At the round end of a fidget pad a finger draws this part along a curved slot, and a spring snaps it back. About the end's centre (x toward the pad's middle, angles from x, z from the seam, mm), the wall runs from radius 20 to 22, with its slot at z 0 to 2 from 175° to 254°. Inside, two guide ribs at radius 16.85 to 18.15 face each other, ending at z 2 and z 0, from 90° to 254°. The spring, of 0.35 wire, is 27.6 long at rest and hooks on a 2 mm pin at x 31.5, y 16.1, z -3.2; it pulls 0.35 to 1.5 N. Somebody may tug the part outward with 90 N. Yearly need: 200,000.

The tug decides the shape: this ABS part must be held by the wall itself. Behind the slot it has a curved rail 5.6 mm tall, which overlaps the 2 mm slot by 1.8 mm above and below. The rail runs between wall and ribs with 0.2 mm to the ribs. It spans 106° of arc, so it can cock only a little in its track.

The neck through the slot is 10° wide, which leaves 69° of travel. It measures 3.4 × 1.6 mm at its smallest, so 90 N gives 17 MPa.

The head is 8 mm across and 2 mm thick, with six dots for grip, formed by a slide in the mould. It clears the wall by 0.2 mm.

From the rail's far end a leg steps down to z -3.2, so the spring pulls level with its pin. It carries a closed eye, 1.6 mm wide in a 1.4 mm lug, from which the loop cannot jump when the knob snaps home.

CAD program (CadQuery, mm):

```python
"""Pull knob."""

from math import cos, radians, sin
import cadquery as cq

WIDTH = 44
END_R = WIDTH / 2
RIB = 1.3
PLAY = 0.2
DOT_H = 0.2
SLOT_H = 2
KNOB_D = 8
KNOB_T = 2
NECK_ANGLE = 5
RAIL_R = 19
FOOT_R = 16.6
TAIL_ANGLE = 79
EYE_R, EYE_ANGLE, EYE_D, LUG_T, LEG_ANGLE = 14.5, 70, 1.6, 1.4, 12
HOOK_Z = -3.2
EYE = (EYE_R * cos(radians(EYE_ANGLE)), EYE_R * sin(radians(EYE_ANGLE)))


def revolved(*points, start=0, arc=360):
    """An outline of (r, z) points, revolved about z."""
    return (
        cq.Workplane("XZ")
        .polyline(points)
        .close()
        .revolve(arc, (0, 0, 0), (0, 1, 0))
        .rotate((0, 0, 0), (0, 0, 1), start)
    )


def dots(d, high, x, z, ring_r, count):
    """A ring of low round grip dots, each d across at its foot, facing -x."""
    r = (d * d / 4 + high * high) / (2 * high)
    return (
        cq.Workplane("YZ", origin=(x - high + r, 0, z))
        .polarArray(ring_r, 0, 360, count)
        .sphere(r, combine=False)
    )


low, high, mid, r = PLAY, SLOT_H - PLAY, SLOT_H / 2, RIB / 2
back = END_R + PLAY

# foot, with its rail
knob = revolved(
    (FOOT_R, low),
    (RAIL_R - r, low),
    (RAIL_R - r + 0.05, low - 2),
    (RAIL_R + r - 0.1, low - 2),
    (RAIL_R + r, mid),
    (RAIL_R + r - 0.1, high + 2),
    (RAIL_R - r + 0.05, high + 2),
    (RAIL_R - r, high),
    (FOOT_R, high),
    start=TAIL_ANGLE,
    arc=180 + NECK_ANGLE - TAIL_ANGLE,
)

# neck
knob = knob.union(
    revolved(
        (RAIL_R, low), (back + 0.5, low), (back + 0.5, high), (RAIL_R, high),
        start=180 - NECK_ANGLE,
        arc=2 * NECK_ANGLE,
    )
)

# head, with a domed face
tip = (-back - KNOB_T, 0)
rim = (-back - KNOB_T + 0.3, KNOB_D / 2)
head = (
    cq.Sketch()
    .edge(cq.Edge.makeTangentArc(cq.Vector(*tip), cq.Vector(0, 1), cq.Vector(*rim)))
    .segment(rim, (-back - 0.1, KNOB_D / 2))
    .segment((-back - 0.1, KNOB_D / 2), (-back, 0))
    .segment((-back, 0), tip)
    .assemble()
    .vertices(">Y")
    .fillet(0.6)
)
knob = knob.union(
    cq.Workplane("XY", origin=(0, 0, mid))
    .placeSketch(head)
    .revolve(360, (0, 0, 0), (1, 0, 0))
)
knob = knob.union(dots(0.9, DOT_H, -back - KNOB_T + 0.1, mid, 2.2, 6))

# leg, down to the spring's level
under = HOOK_Z - LUG_T / 2
knob = knob.union(
    revolved(
        (FOOT_R - 1.5, under),
        (FOOT_R - 0.1, under),
        (FOOT_R, low),
        (FOOT_R, high),
        (FOOT_R - 1.4, high),
        start=TAIL_ANGLE,
        arc=LEG_ANGLE,
    )
)
knob = knob.union(
    revolved(
        (EYE_R - 0.5, under),
        (FOOT_R - 0.1, under),
        (FOOT_R - 0.1, under + LUG_T),
        (EYE_R - 0.5, under + LUG_T),
        start=EYE_ANGLE,
        arc=TAIL_ANGLE - EYE_ANGLE + LEG_ANGLE,
    )
)

# closed eye for the spring's loop
eye = cq.Workplane("XY", origin=(*EYE, under))
knob = knob.union(eye.circle(EYE_D / 2 + RIB).extrude(LUG_T))
knob = knob.cut(eye.circle(EYE_D / 2).extrude(LUG_T))

result = knob
```
